Operators run a driverless vehicle from a sloping console, and its door is the control panel. Positions count from the middle of the hinge edge, x across and s up the slope.

- The door closes on a frame 410 mm wide; the slope is 171 mm long.
- Two hinges are centred at x = ±126, each with two M4 screws 58 mm apart at s = 10. The door opens 110° downward.
- Two locks for 22.3 mm holes go at x = ±155, s = 137.
- To place freely: a touch panel (face 141 x 116, cut-out 123 x 99), a stop button on a 75 mm disc and two selectors with labels 30 mm wide and 46 mm high, all three for 22.3 mm holes.
- Also two antennas of 84 mm diameter, each with a 16 mm cable hole and two M4 screws 68 mm apart.
- The fittings weigh about 0.8 kg. Buttons and panel clamp sheet of 2 mm.
- Yearly need: 100.

Everything clamps on 2 mm sheet and the fittings are light, so the door is a flat laser-cut blank of DC01, painted, with no folds. At 400 x 166 mm it stays inside the frame's edges.

The real work is the layout. The antennas are the largest round pieces, so they go to the outer ends at x = ±156, s = 75, below the locks. The touch panel sits right of the middle at x = 35 and clears the right antenna by 8.5 mm. That frees the left half for the hand controls. The stop button stands high, at x = -83, s = 122, where its disc keeps 10 mm from the panel and 7 mm from the left antenna. The selectors sit below it, 41 mm apart, which leaves 11 mm between their labels.

All round holes for buttons and locks are the same 22.3 mm, and all screw holes are 4.5 mm.

The part in CadQuery (millimetres):

```python
"""Door."""

import cadquery as cq

SKIN_T = 2
DOOR_W = 400
DOOR_H = 166
SCREEN_AT = (35, 79)
SCREEN_CUT = (123, 99)
STOP_AT, SELECTORS, DOOR_LOCKS, DOMES = (-83, 122), [(-99, 37), (-58, 37)], [(-155, 137), (155, 137)], [(-156, 75), (156, 75)]
BUTTON_HOLE, DOME_HOLES = 22.3, [(0, -34), (0, 34)]  # IEC 60947-5-1 mounting hole
HINGE_X = (-126, 126)
HINGE_HOLES = (-29, 29)
LEAF_HOLE_S = 10
CLEAR = {3: 3.4, 4: 4.5, 5: 5.5, 6: 6.6, 8: 9, 10: 11, 12: 13, 16: 17.5}


def moved(centres, points):
    return [(cx + x, cy + y) for cx, cy in centres for x, y in points]


door = (
    cq.Workplane("XY")
    .box(DOOR_W, DOOR_H, SKIN_T, centered=(True, False, False))
    .edges("|Z")
    .fillet(2)
)
door = door.cut(cq.Workplane("XY").center(*SCREEN_AT).rect(*SCREEN_CUT).extrude(SKIN_T))

for places, d in (
    ([STOP_AT, *SELECTORS, *DOOR_LOCKS], BUTTON_HOLE),
    (DOMES, 16),
    ([(x + dx, LEAF_HOLE_S) for x in HINGE_X for dx in HINGE_HOLES] + moved(DOMES, DOME_HOLES), CLEAR[4]),
):
    door = door.cut(cq.Workplane("XY").pushPoints(places).circle(d / 2).extrude(SKIN_T))

result = door
```
